It brings the 230 V control wire to a contactor's coil. Depths run back from the face the wires lie on; other sizes are from the screw's axis, with "outward" toward the device's near side.

- Wires: one or two, up to 4 mm², under an M3 screw with saddle, tightened to 0.8 N m.
- Bay: 7.7 mm wide. A plastic seat lies 1.5 mm deep, with a 4.65 mm hole round the axis.
- Anchor: a slot 1.8 mm wide and 1.6 mm high in the bobbin, 19 to 20.2 mm deep, centred 5.75 mm below and 1.5 mm outward.
- Coil lead: a fine copper wire, wrapped and soldered 16 to 18 mm deep, 6 to 9.5 mm inward.
- Plug-in suppressor: its sprung blade slides in above a rib 7.4 mm below the axis, 1.1 to 3.1 mm outward, and needs a 0.9 mm gap.
- Current: 0.17 A at most.
- Air: damp, 55 °C.
- Output: 1,000,000 a year.

At 0.17 A the current decides nothing here; the screw does. I stamp, tap and bend the terminal from 1.5 mm brass strip in one die, then tin it for the soldered lead.

Plain strip would give the M3 screw only three turns of thread at 0.5 mm pitch. A drawn collar, 0.8 mm high, brings the thread to 2.3 mm and drops into the hole in the seat. The plate is 7 mm wide in a 7.7 mm bay, so it meets the walls before it can turn far with the screw.

Below the screw, the strip bends back at an inside radius of 1.2 mm into a leg 3 mm wide. The leg's underside lies 6.5 mm below the axis. That leaves the 0.9 mm gap above the rib, and the suppressor's blade presses straight on the leg.

The leg ends in a 1.6 mm spike with barbs 2.1 mm across, which bite in the 1.8 mm slot. A side branch carries a pin, 1.3 mm wide and 3.5 mm long, to wrap the lead on.

CAD program (build123d, mm):

```python
"""Coil terminal upper.

The origin is on the screw's axis, in the face the wires lie on; x runs down, y inward and z back.
Constants ending in _X, _Y and _Z are places in the whole device: back from its front, across from its middle and up from mid height.
"""

from build123d import *

PITCH = 8.7
COIL_Y = -2 * PITCH
COIL_SCREW_Z = 17.6
SHELF_X = 12.5
BASE_X = 31.2
STRIP_T = 1.5
BEND_R = 1.2
PLATE_W = 7
PLATE_OUT = 3.4
TOOTH = 0.25
THREAD, COLLAR_D, COLLAR_H = 3, 4.5, 0.8  # M3 screw clamps to IEC 60999; the thread is formed in a drawn collar
PLATE_X = SHELF_X - STRIP_T
LEG_Z, LEG_W, LEG_OFF, SPIKE_W, TAG_X, TAG_Y, PIN_W, PIN_L = 11.1, 3, -1.5, 1.6, (27.3, 29.7), -8, 1.3, 3.5


def about(middle, size):
    return middle - size / 2, middle + size / 2


def profile(*corners):
    """A face through corners (u, v), rounded where one is given as (u, v, radius)."""
    with BuildSketch() as outline:
        Polygon(*[c[:2] for c in corners], align=None)
        for u, v, radius in (c for c in corners if len(c) == 3):
            fillet(outline.vertices().sort_by_distance((u, v, 0))[0], radius)
    return outline.sketch


def tapped_collar():
    """The drawn M3 collar behind a terminal plate."""
    Cylinder(COLLAR_D / 2, STRIP_T + COLLAR_H, align=(Align.CENTER, Align.CENTER, Align.MIN))
    Hole(THREAD / 2, STRIP_T + COLLAR_H)


def bend_section():
    """A quarter ring about the origin, from -v round to +u."""
    with BuildSketch() as section:
        Circle(BEND_R + STRIP_T)
        Circle(BEND_R, mode=Mode.SUBTRACT)
        Rectangle(5, 5, align=(Align.MIN, Align.MAX), mode=Mode.INTERSECT)
    return section.sketch


BEND_OUT = BEND_R + STRIP_T
COIL_BEND = COIL_SCREW_Z - LEG_Z - BEND_OUT


def coil_plate():
    """Terminal plate of the coil about its screw, as far as the bend."""
    half, (a, b), edge = PLATE_W / 2, about(LEG_OFF, LEG_W), COIL_BEND - 0.4
    return ((-PLATE_OUT, half, 0.5), (-PLATE_OUT, -half, 0.5), (edge, -half, 0.3), (edge, a), (COIL_BEND, a),
            (COIL_BEND, b), (edge, b), (edge, half, 0.5))


def coil_leg():
    """The leg from the end of the bend, with a pin that the lead is wrapped on and a barbed spike for the bobbin's wing."""
    (a, b), (c, d), tip = about(LEG_OFF, LEG_W), about(LEG_OFF, SPIKE_W), TAG_Y - COIL_Y
    end, heel, near, far = (x - PLATE_X - BEND_OUT for x in (BASE_X, BASE_X - 0.7, *TAG_X))
    return ((0, a), (far, a), (far, c), (heel, c), (heel, c - TOOTH), (end, c), (end, d), (heel, d + TOOTH), (heel, d), (far, d),
            (far, tip - PIN_L - 1), (near + PIN_W, tip - PIN_L), (near + PIN_W, tip, 0.5), (near, tip, 0.5), (near, b, 0.4), (0, b))


with BuildPart() as terminal:
    extrude(profile(*coil_plate()), STRIP_T)
    tapped_collar()
    with BuildSketch(Plane((COIL_BEND, LEG_OFF, BEND_OUT), x_dir=(1, 0, 0), z_dir=(0, -1, 0))):
        add(bend_section())
    extrude(amount=LEG_W / 2, both=True)
    with BuildSketch(Plane((COIL_BEND + BEND_OUT, 0, BEND_OUT), x_dir=(0, 0, 1), z_dir=(-1, 0, 0))):
        add(profile(*coil_leg()))
    extrude(amount=STRIP_T)

result = terminal.part
```
